This is the spinning outer shell of a drone's motor: it holds the magnets, drives the propeller and must draw cooling air through the windings, at up to 5,500 rpm, 3.5 N m and 110 N of lift, in spray. Heights count from the top of the fixed foot plate: the magnet ring is 68.9 mm outside and lies from 3 to 23 mm, the windings end at 24.3 mm, and the propeller's hub sits at 32 mm with four M3 screws on a 22 mm circle, 6.5 and 8.9 mm from its centre lines. The shaft's 12.04 mm neck comes up through the middle to a 14 mm head that rests at 32 mm, and the yearly need is 6,000.

At 5,500 rpm the magnets' seat must run true to the shaft, so I turn skirt, seat and shaft hole in one chucking from aluminium 6061. The 12 mm hole is a press fit on the neck.

The skirt is 72 mm outside and 69 mm inside. A shoulder stops the magnets at 23 mm. The middle is 5 mm thick for the press fit and the M3 threads; beyond the hub's seat the top thins to 2.5 mm.

Ten vents, 3 mm high, are sunk from the side with a 20 mm disc cutter just under the top. The webs between them, nearly 4 mm wide at the skin, act as a fan: air enters under the rim, which stops 2.5 mm above the foot plate, and rises through the windings. The webs also carry the drive. At the magnets 3.5 N m is about 100 N, or 10 N a web, which is nothing. Anodising resists the spray.

CAD program (build123d, mm):

```python
"""Motor bell. Z = 0 lies 14 mm below the top of the foot plate."""

import math
from functools import cache
from build123d import *

MOTOR_D = 72
STATOR_Z = 18
STATOR_H = 18
BELL_RIM, BELL_BORE, BELL_CEILING, BELL_TOP, BELL_SEAT = 16.5, 69, 41, 43.5, 46
VENT_COUNT, VENT_H, VENT_ARC_R, VENT_CENTRE_R = 10, 3, 10, 38.5  # the webs between the bell's vents are its fan: air enters under its rim and rises through the windings
SHAFT_NECK_D = 12
HUB_PCD = 22
HUB_SCREW_ANGLE = 54
BASE = (Align.CENTER, Align.CENTER, Align.MIN)
CUT = Mode.SUBTRACT


def rod(d, start, end, mode=Mode.ADD, draft=0):
    """A round boss or hole from one point to another; with draft it narrows toward its end."""
    way = Vector(end) - Vector(start)
    with Locations(Plane(start, z_dir=way)):
        if draft:
            Cone(d / 2, d / 2 - way.length * math.tan(math.radians(draft)), way.length, align=BASE, mode=mode)
        else:
            Cylinder(d / 2, way.length, align=BASE, mode=mode)


def posts(d, spots, z0, z1, mode=Mode.ADD, draft=0):
    """Upright bosses or holes at the given (x, y)."""
    with Locations(*spots):
        rod(d, (0, 0, z0), (0, 0, z1), mode, draft)


def turned(profile, mode=Mode.ADD):
    """Revolves a profile of (radius, z) about Z."""
    with BuildSketch(Plane.XZ) as section:
        Polygon(*profile, align=None)
    revolve(section.sketch, Axis.Z, mode=mode)


def polar(r, angle):
    return r * math.cos(math.radians(angle)), r * math.sin(math.radians(angle))


def corners(x, y):
    return [(u * x, v * y) for u in (1, -1) for v in (1, -1)]


HUB_SCREWS = corners(*polar(HUB_PCD / 2, HUB_SCREW_ANGLE))
TUBE_TOP = STATOR_Z + STATOR_H
MAGNET_TOP = TUBE_TOP + 1
BELL_PROFILE = [
    (SHAFT_NECK_D / 2, BELL_SEAT), (22, BELL_SEAT), (25, BELL_TOP), (MOTOR_D / 2 - 1.5, BELL_TOP), (MOTOR_D / 2, BELL_TOP - 1.5), (MOTOR_D / 2, BELL_RIM), (BELL_BORE / 2 + 0.4, BELL_RIM),
    (BELL_BORE / 2, BELL_RIM + 0.4), (BELL_BORE / 2, MAGNET_TOP), (BELL_BORE / 2 - 3, MAGNET_TOP), (BELL_BORE / 2 - 3, BELL_CEILING), (SHAFT_NECK_D / 2, BELL_CEILING)]


@cache
def make_motor_bell():
    with BuildPart() as bell:
        turned(BELL_PROFILE)
        posts(3, HUB_SCREWS, BELL_CEILING, BELL_SEAT, CUT)
        with PolarLocations(VENT_CENTRE_R, VENT_COUNT):
            rod(2 * VENT_ARC_R, (0, 0, BELL_CEILING - VENT_H), (0, 0, BELL_CEILING), CUT)
    return bell.part


result = make_motor_bell()
```
